This lid closes a small cable junction worn on a prosthetic forearm. It protects two soldered joints and is opened only for repair.

Datum: the centre of the case's flat rim.

- The case is 18 × 34 mm in plan, with corners of 4 mm radius.
- Its opening is 15 × 19 mm, centred.
- Four pilot holes, 1.7 mm in diameter and 6 mm deep, lie at ±6 mm across and ±12 mm along. They suit 2.2 mm thread-forming screws.
- Nothing inside rises above the rim.
- The lid may add up to 4 mm of height, screw heads not counted.
- It lies against clothing and sees sweat and knocks, but carries no steady load.
- Yearly need: 200.

A flat plate is enough, because nothing stands above the rim and the four screws locate it. It follows the case's outline, so no step is left to catch on cloth, and its upper edge is rounded by 1 mm.

The thickness is 2 mm. A 6.5 mm screw then reaches 4.5 mm into the case and stops 1.5 mm short of the hole's end. The four holes are 2.4 mm, so the 2.2 mm screws pass freely and pull the lid down. Between each hole and the long edge remain 1.8 mm.

PA12 printed from powder is tough enough for knocks and needs no tool at 200 a year. The plate has no lip or seal, so it keeps out dirt but not standing water.

CAD program (CadQuery, mm):

```python
"""Junction lid. The centre of the case's rim, on which the lid lies, is at (0, 0, 4); z points out of the case."""

import cadquery as cq

JUNCTION, JUNCTION_SCREWS, JUNCTION_LID = (18, 34, 12), (12, 24), 2

JUNCTION_SEAM = JUNCTION[2] / 2 - JUNCTION_LID

result = (
    cq.Workplane("XY", origin=(0, 0, JUNCTION_SEAM))
    .rect(JUNCTION[0], JUNCTION[1])
    .extrude(JUNCTION_LID)
    .edges("|Z")
    .fillet(4)
    .faces(">Z")
    .edges()
    .fillet(1)
    .cut(
        cq.Workplane("XY")
        .rarray(*JUNCTION_SCREWS, 2, 2)
        .circle(1.2)
        .extrude(JUNCTION[2])
    )
)
```
